At the rear end of an aircraft's left boom, a sloping tail panel has to be joined to a round carbon tube, 40 times a year. Lengths run forward from the tail's trailing edge. The tube is 30 mm across, ends at 155 mm and runs on forward. The panel rises towards the aircraft's centre line at 34.5 degrees and starts 44.9 mm up the slope from the tube's axis; it has a symmetrical section of 305 mm chord, 1 mm skins and a 12 mm spar tube at 205 mm, and its rear 77 mm is a moving surface. A servo lead 4 mm thick must get from the tube into the panel. At full deflection the air puts about 60 N on the panel, which reaches the boom here.

A round body has to merge with an aerofoil at an angle, with a cable way inside. Sintered PA12 builds that as one piece without a mould; machined or folded parts would need several joints at the most loaded corner.

The body is a slim spindle 343 mm long, up to 35 mm across, that tapers to 6 mm at the tail. The tube slides 188 mm into a 30.2 mm bore and stops on a shoulder. The panel's bending arrives there as a twist about the tube, and π x 30 x 188 = 17,700 mm² of glue takes it in shear.

The panel's foot grows out of the spindle at 34.5 degrees and is hollow, with a 1.2 mm wall. It ends in a spigot 10 mm deep that the skins are bonded over, short of the moving surface. A 12.2 mm hole in it seats the spar.

Behind the tube a 22 mm bore continues, and a 12 mm hole at 135 mm leads from it into the panel for the servo's lead.

The part in FreeCAD (millimetres):

```python
"""Left tail root."""

import math
import FreeCAD as App
import Part
from FreeCAD import Vector

GLUE = 0.1
TAIL_HALF = (5, 0.52, 0.66, ((0.85, 0.062), (1, 0.036)))
EDGE = 1.2  # half the trailing edge
SKIN = 1
BOOM_X = 528
PLUG = 10
FLAP_GAP = 0.5
TAIL_Y = -1215
TAIL_CHORD = 305
TAIL_ANGLE = 34.5
CROWN_X = 102
PANEL_L = (BOOM_X - CROWN_X) / math.cos(math.radians(TAIL_ANGLE))
PANEL_TO = 472
RUDDER_HINGE = 77
TAIL_SPAR_Y = 205
TAIL_SPAR_D = 12
TAIL_DUCT_Y = 135
TAIL_ROOT_ROWS = ((0, 3, -3, 3), (35, 9, -8, 8), (80, 14, -13, 13), (140, 16.5, -16.5, 16.5), (240, 17.5, -17.5, 17.5), (310, 17, -17, 17), (343, 16.3, -16.3, 16.3))
TUBE = 30
TAIL_TUBE_TO = -1060


def tan(degrees):
    return math.tan(math.radians(degrees))


def rod(d, a, b):
    a, b = Vector(*a), Vector(*b)
    return Part.makeCylinder(d / 2, (b - a).Length, a, b - a)


def across(y, z, d, x0, x1):
    """A round along the span."""
    return rod(d, (x0, y, z), (x1, y, z))


def bezier(poles, t):
    while len(poles) > 1:
        poles = [tuple(u + (v - u) * t for u, v in zip(a, b)) for a, b in zip(poles, poles[1:])]
    return poles[0]


def stations(start, end, count):
    return [start + (end - start) * k / count for k in range(count + 1)]


def wedge(half, y, inset=0):
    """Height of the straight rear part of an aerofoil half."""
    return EDGE + y * tan(half[0]) - inset / math.cos(math.radians(half[0]))


def nose_poles(half, chord):
    _, knee, handle, poles = half
    return [*((f * chord, wedge(half, f * chord)) for f in (knee, handle)), *((y * chord, z * chord + EDGE * (y < 1)) for y, z in poles), (chord, 0)]


def spline(points, start, end):
    """A cubic spline with evenly spaced knots and the given end derivatives."""
    last = len(points) - 1
    slopes = [start, *((b - a) * 0.5 for a, b in zip(points, points[2:])), end]
    # relax the inner slopes until the curvature is continuous
    for _ in range(60):
        for i in range(1, last):
            slopes[i] = ((points[i + 1] - points[i - 1]) * 3 - slopes[i - 1] - slopes[i + 1]) * 0.25
    poles = [points[0], points[0] + start * (1 / 3)]
    for i in range(1, last):
        poles.append(points[i] * 2 - points[i + 1] + (slopes[i] * 2 + slopes[i + 1]) * (1 / 3))
    poles += [points[-1] - end * (1 / 3), points[-1]]
    curve = Part.BSplineCurve()
    curve.buildFromPolesMultsKnots(poles, [4] + [1] * (last - 1) + [4], [float(k) for k in range(last + 1)], False, 3)
    return curve.toShape()


def foil_side(half, chord, x, up, inset=0, aft=0):
    """One half as a line and a curve, from aft to the nose; up is 1 or -1."""
    poles, points, ways = nose_poles(half, chord), [], []
    speeds = [(b[0] - a[0], b[1] - a[1]) for a, b in zip(poles, poles[1:])]
    for t in stations(0, 1, 10):
        (y, z), (dy, dz) = bezier(poles, t), bezier(speeds, t)
        length = math.hypot(dy, dz)
        points.append(Vector(x, y + inset * dz / length, up * (z - inset * dy / length)))
        ways.append(Vector(0, dy / length, up * dz / length))
    start = ways[0] * (1.5 * (points[1] - points[0]).Length - 0.5 * (points[2] - points[1]).Length)
    end = ways[-1] * (points[-1] - points[-2]).Length
    tail = Vector(x, aft, up * wedge(half, aft, inset))
    return [Part.makeLine(tail, points[0]), spline(points, start, end)]


def foil(half, chord, x=0, inset=0, aft=0):
    """A whole section in the yz plane at x."""
    upper, lower = (foil_side(half, chord, x, up, inset, aft) for up in (1, -1))
    z = wedge(half, aft, inset)
    closing = Part.makeLine(Vector(x, aft, -z), Vector(x, aft, z))
    return Part.Face(Part.Wire([*upper, *lower[::-1], closing]))


TAIL_AFT = RUDDER_HINGE + FLAP_GAP


def slot(y, length, width, x0, x1):
    """A slot along the chord, cut along the span."""
    r = width / 2
    a, b = y - length / 2 + r, y + length / 2 - r
    edges = [
        Part.LineSegment(Vector(x0, a, -r), Vector(x0, b, -r)),
        Part.Arc(Vector(x0, b, -r), Vector(x0, b + r, 0), Vector(x0, b, r)),
        Part.LineSegment(Vector(x0, b, r), Vector(x0, a, r)),
        Part.Arc(Vector(x0, a, r), Vector(x0, a - r, 0), Vector(x0, a, -r)),
    ]
    return Part.Face(Part.Wire([e.toShape() for e in edges])).extrude(Vector(x1 - x0, 0, 0))


def tail_rib_holes(x0, x1):
    return [
        across(TAIL_SPAR_Y, 0, TAIL_SPAR_D + 2 * GLUE, x0, x1),
        slot(TAIL_DUCT_Y + 16, 76, 14, x0, x1),
        slot(247, 56, 17, x0, x1),
    ]


def make_right_tail_root():
    """Sleeves the boom's end and carries the foot of the panel."""
    rows = TAIL_ROOT_ROWS
    foot = App.Placement(Vector(0, 0, 0), App.Rotation(Vector(0, 1, 0), TAIL_ANGLE)) * App.Placement(Vector(PANEL_TO - PANEL_L, 0, 0), App.Rotation())
    matrix = foot.toMatrix()
    tube_end = TAIL_TUBE_TO - TAIL_Y

    points = [Vector(row[1], row[0], 0) for row in rows]
    side = Part.BSplineCurve()
    side.interpolate(points)
    rest = Part.makePolygon([points[-1], Vector(0, rows[-1][0], 0), Vector(0, 0, 0), points[0]])
    profile = Part.Face(Part.Wire([side.toShape(), *rest.Edges]))
    sleeve = profile.revolve(Vector(0, 0, 0), Vector(0, 1, 0), 360)

    skin = foil(TAIL_HALF, TAIL_CHORD, aft=0.5).extrude(Vector(PANEL_L - PANEL_TO - 1, 0, 0))
    hollow = foil(TAIL_HALF, TAIL_CHORD, 2, 1.2, 20).extrude(Vector(PANEL_L - PANEL_TO - 21, 0, 0))
    # The spigot that the skins are bonded over, with the spar's seat and the cable's way.
    plug = foil(TAIL_HALF, TAIL_CHORD, 0, SKIN + GLUE, TAIL_AFT).extrude(Vector(-PLUG, 0, 0))

    root = sleeve.fuse(skin.transformed(matrix)).removeSplitter()
    root = root.cut(hollow.transformed(matrix))
    root = root.fuse(plug.transformed(matrix)).removeSplitter()
    root = root.cut([hole.transformed(matrix) for hole in tail_rib_holes(-PLUG, 4)])
    root = root.cut([
        rod(TUBE + 2 * GLUE, (0, tube_end, 0), (0, rows[-1][0] + 1, 0)),
        rod(22, (0, 75, 0), (0, tube_end + 1, 0)),
    ])
    root = root.cut(across(TAIL_DUCT_Y, 0, 12, 10, PANEL_L - PANEL_TO).transformed(matrix))
    return root.removeSplitter()


piece = make_right_tail_root()

result = piece.mirror(Vector(0, 0, 0), Vector(1, 0, 0))
Part.show(result)
```
